On the hull side of a robot's hub-motor wheel, a turning cover shuts the motor in and holds the inner bearing. From the hull's face outward: a fixed boss has a rim of 62 to 68 mm diameter that reaches to 25 and a flat floor inside it at 17; a 30 × 40 × 7 lip seal sits from 19.5 to 26.5 on a 30 mm track, and a 25 × 42 × 9 bearing from 27 to 36. The wheel's body begins at 21, with a 124 mm bore, an O-ring in its edge and six M4 threads on a 135 mm circle. A magnetic encoder ring, 76 × 87 × 4 mm, must lie with its face at 33.3, opposite a fixed circuit board whose screw heads come down to 31.9 at a radius of 34. The bearing takes up to 0.77 kN, and the seal works in mud. The yearly number is 240.

Space decides the section. The fixed rim ends at 25 and the board's screws at 31.9, so the cover has to pass between them: I dish it to 27 on the hull side and put its back at 30. That leaves a 3 mm web, 2.3 mm at its thinnest under the encoder ring, with about 2 mm of air on each side.

The centre is a hub with the seal's 40 mm seat and a 41.97 mm press seat for the bearing, both turned in line. The wall round the bearing is 3.5 mm. A nose of 48 mm diameter reaches into the fixed rim, so mud has to turn corners, and a small lip in front shields the seal with 0.75 mm of air to its track.

A 123.94 mm spigot centres the cover in the wheel, which keeps the two bearings in line. A 0.7 mm step centres the encoder ring in the same way. I turn it from 6061 bar, drill six clearance holes and powder-coat it with both seats, the spigot and the ring's step masked: the spigot has 0.03 mm of play a side and the step 0.05 mm, less than a coat of 0.06 mm or more.

The part in build123d (millimetres):

```python
"""Motor cover."""

import math
from build123d import *

COVER_BEARING, COVER_BEARING_Z, COVER_SEAT = (25, 42, 9), 27, 41.97  # 6905-2RS C3 in an N7 seat
SEAL_D = 40
SEAL_Z = 19.5
SHELL_Z = (21, 80)
COVER_R, COVER_Z, COVER_DISH, COVER_FLOOR = 71.5, 18, (61, 41), 27
COVER_SPIGOT, SPIGOT_END, COVER_CONE, COVER_BACK, COVER_HUB, COVER_NOSE, COVER_LIP = 61.97, 25, 55, 30, 24.5, 24, 15.75
COVER_SCREWS = 6
COVER_SCREW_R = 67.5
ENCODER_R, ENCODER_Z = (38, 43.5), (29.3, 33.3)  # 128 poles of 2 mm, 0.5 under the encoder chip
CLEAR = {3: 3.4, 4: 4.5, 5: 5.5}


def polar(r, angle):
    return r * math.cos(math.radians(angle)), r * math.sin(math.radians(angle))


COVER_HOLES = [polar(COVER_SCREW_R, 360 * k / COVER_SCREWS) for k in range(COVER_SCREWS)]


def turned(*points):
    """Half section (radius, z) of a round piece."""
    with BuildSketch(Plane.XZ) as section:
        with BuildLine():
            Polyline(*points, close=True)
        make_face()
    return section.sketch


HUB_END = COVER_BEARING_Z + COVER_BEARING[2]
COVER_OUTSIDE = [(COVER_R - 0.5, COVER_Z), (COVER_R, COVER_Z + 0.5), (COVER_R, SHELL_Z[0]), (COVER_SPIGOT, SHELL_Z[0]), (COVER_SPIGOT, SPIGOT_END - 1),
                 (COVER_SPIGOT - 0.5, SPIGOT_END), (COVER_CONE, SPIGOT_END), (ENCODER_R[1], ENCODER_Z[0]), (ENCODER_R[0] - 0.05, ENCODER_Z[0]),
                 (ENCODER_R[0] - 0.05, COVER_BACK), (COVER_HUB, COVER_BACK), (COVER_HUB, HUB_END - 0.5), (COVER_HUB - 0.5, HUB_END)]
COVER_FACE = [(COVER_DISH[0], COVER_Z), (COVER_DISH[1], COVER_FLOOR), (COVER_NOSE, COVER_FLOOR), (COVER_NOSE, COVER_Z)]
COVER_INSIDE = [(COVER_LIP, COVER_Z), (COVER_LIP, SEAL_Z), (SEAL_D / 2, SEAL_Z), (SEAL_D / 2, COVER_BEARING_Z - 0.5), (SEAL_D / 2 + 0.2, COVER_BEARING_Z),
                (COVER_SEAT / 2, COVER_BEARING_Z), (COVER_SEAT / 2, HUB_END - 0.5), (COVER_SEAT / 2 + 0.5, HUB_END)]

with BuildPart() as cover:
    revolve(turned(*COVER_OUTSIDE, *COVER_INSIDE[::-1], *COVER_FACE[::-1]), Axis.Z)
    with Locations(*[(x, y, SHELL_Z[0]) for x, y in COVER_HOLES]):
        Hole(CLEAR[4] / 2)

result = cover.part
```
